- Forms the underside of a drone's left outer wing.
- Datum: x outboard from the centre plane, y aft from the aileron hinge line, chord plane at z 0.
- Wing plan: leading edge at y -159, -139 and -90, chord 219, 187 and 118 mm, at x 208, 608 and 912. Section 12.5 % thick, 2 % camber.
- Inside: ribs and lengthwise webs, up to 50 mm apart, to which it is bonded. An upper skin meets it at the chord plane. Ailerons turn about y 0.
- Must come out from below: two servos within x 526 to 691, y -66 to -16, and a sensor of 14 x 20 mm centred at x 506, y -37.5.
- Two 4 mm hoses cross at x 432, y -45 and -31. A 2.2 mm screw enters the tip at x 907, y -64.
- Air load: up to 1.9 kPa. Knocks in handling, sun and rain.
- 60 a year.

A thin, smooth shell 704 mm long, sixty times a year, is a job for vacuum forming: one simple form, and a new one when the wing changes. I choose polycarbonate because it takes a knock without cracking. Paint keeps the sun off it.

The webs inside carry the shape, so the sheet can be thin. At 1.1 mm it bulges by about 0.1 mm between webs 50 mm apart under 1.9 kPa.

The skin stops at the chord plane, so it is an open half-shell with no undercut and lifts off its form. Its rear edge is trimmed 4.5 mm ahead of the hinge line, where the aileron's nose takes over.

The openings are routed after forming: one for the servos and a separate one, 18 x 23 mm, for the sensor. Their corners have 3 mm radii, so that no crack starts there. Two 7 mm holes pass the hoses, and a 2.4 mm hole the tip's screw.

CAD program (FreeCAD, mm):

```python
"""Lower skin left."""

import FreeCAD as App
import Part
from FreeCAD import Vector

BOND = 0.15  # glue line
SMALL_CLEAR = 2.4
ROOT_X, KINK_X, TIP_X = 208, 608, 912
WING = ((ROOT_X, -159, 219), (KINK_X, -139, 187), (TIP_X, -90, 118))  # plan rows: x, leading edge, chord
THICKNESS, CAMBER = 0.125, 0.02
SKIN_T, SKIN_END = 1.1, -4.5
SHOULDER = 10
TIP_SCREW = (TIP_X - SHOULDER / 2, -64)  # the tip comes off, and frees the hinge wire
WING_HATCH = ((526, 691), (-66, -16))
SENSOR_HATCH = ((497, 515), (-49, -26))
PYLON_X = 432
HOSE_Y = -45
STATIC_HOSE_Y = -31
HOSE_HOLE = 7


def foil_z(u, chord, side):
    """Height of the upper (1) or lower (-1) face at the share u of the chord: a four-digit NACA section with a blunt edge."""
    half = 5 * THICKNESS * (0.2969 * u ** 0.5 - 0.126 * u - 0.3516 * u ** 2 + 0.2843 * u ** 3 - 0.1036 * u ** 4)
    camber = CAMBER * (1 - ((u - 0.4) / (0.4 if u < 0.4 else 0.6)) ** 2)
    return (camber + side * half) * chord + side * 0.45 * u ** 4


def station(x):
    """x, leading edge and chord there."""
    a, b = WING[:2] if x < WING[1][0] else WING[1:]
    return tuple(u + (v - u) * (x - a[0]) / (b[0] - a[0]) for u, v in zip(a, b))


def spline(points, start, end):
    """Cubic spline through the points, one unit of parameter apart, with the full end derivatives given."""
    last = len(points) - 1
    # slopes at the points, from the tridiagonal system for continuous curvature
    rows = [(start, 0.0)]
    for k in range(1, last):
        g, c = rows[-1]
        f = 1 / (4 - c)
        rows.append((((points[k + 1] - points[k - 1]) * 3 - g) * f, f))
    slopes = [end]
    for g, c in reversed(rows):
        slopes = [g - slopes[0] * c] + slopes

    poles = [points[0], points[0] + start * (1 / 3)]
    for k in range(1, last):
        poles.append(points[k] * 2 - points[k + 1] + (slopes[k] * 2 + slopes[k + 1]) * (1 / 3))
    poles += [points[-1] - end * (1 / 3), points[-1]]

    curve = Part.BSplineCurve()
    mults = [4] + [1] * (last - 1) + [4]
    knots = [float(k) for k in range(last + 1)]
    curve.buildFromPolesMultsKnots(poles, mults, knots, False, 3)
    return curve.toShape()


def foil_wire(row, inset, side, skirt):
    """The upper or lower half of a section, with a skirt past the chord plane. It stops short of the trailing edge."""
    x, lead, chord = row
    aft = 0.86
    points = [Vector(x, lead + inset, 0)]
    for k in range(1, 13):
        u = aft * (k / 12) ** 2
        z = foil_z(u, chord, side)
        inward = Vector(0, (foil_z(u + 1e-5, chord, side) - z) / (1e-5 * chord), -1).normalize() * side
        points.append(Vector(x, lead + u * chord, z) + inward * inset)
    edge = spline(points, Vector(0, 0, side * abs(points[1].z)), (points[-1] - points[-2]) * 1.04)

    nose, tail = points[0], points[-1]
    path = [tail, Vector(tail.x, tail.y, -side * skirt)]
    if skirt:
        path.append(nose + Vector(0, -0.06 * skirt, -side * skirt))
    path.append(nose)
    return Part.Wire([edge] + Part.makePolygon(path).Edges)


def panel(xs, inset, side, skirt=0):
    """The wing between two stations."""
    stations = (xs[0], KINK_X, xs[1])
    return Part.makeLoft([foil_wire(station(x), inset, side, skirt) for x in stations], True, True)


def hatch_cutter(hatch):
    (x0, x1), (y0, y1) = hatch
    box = Part.makeBox(x1 - x0, y1 - y0, 20, Vector(x0, y0, -20))
    upright = [e for e in box.Edges if e.BoundBox.ZLength > 19]
    return box.makeFillet(3, upright)


def hole_cutter(x, y, diameter):
    return Part.makeCylinder(diameter / 2, 20, Vector(x, y, -20))


side = -1
skin = panel((ROOT_X + 0.1, TIP_X - 0.1), 0, side)
skin = skin.cut(panel((ROOT_X - 2, TIP_X + 2), SKIN_T, side, 2))

# keep what lies ahead of SKIN_END and below the glue line
low = Vector(ROOT_X - 10, -200, -40)
high = Vector(TIP_X + 10, SKIN_END, 0.6 * side * BOND)
size = high - low
skin = skin.common(Part.makeBox(size.x, size.y, size.z, low))

cutters = [hatch_cutter(hatch) for hatch in (WING_HATCH, SENSOR_HATCH)]
cutters += [hole_cutter(PYLON_X, y, HOSE_HOLE) for y in (HOSE_Y, STATIC_HOSE_Y)]
cutters.append(hole_cutter(*TIP_SCREW, SMALL_CLEAR))
for cutter in cutters:
    skin = skin.cut(cutter)

result = skin.removeSplitter()
Part.show(result)
```
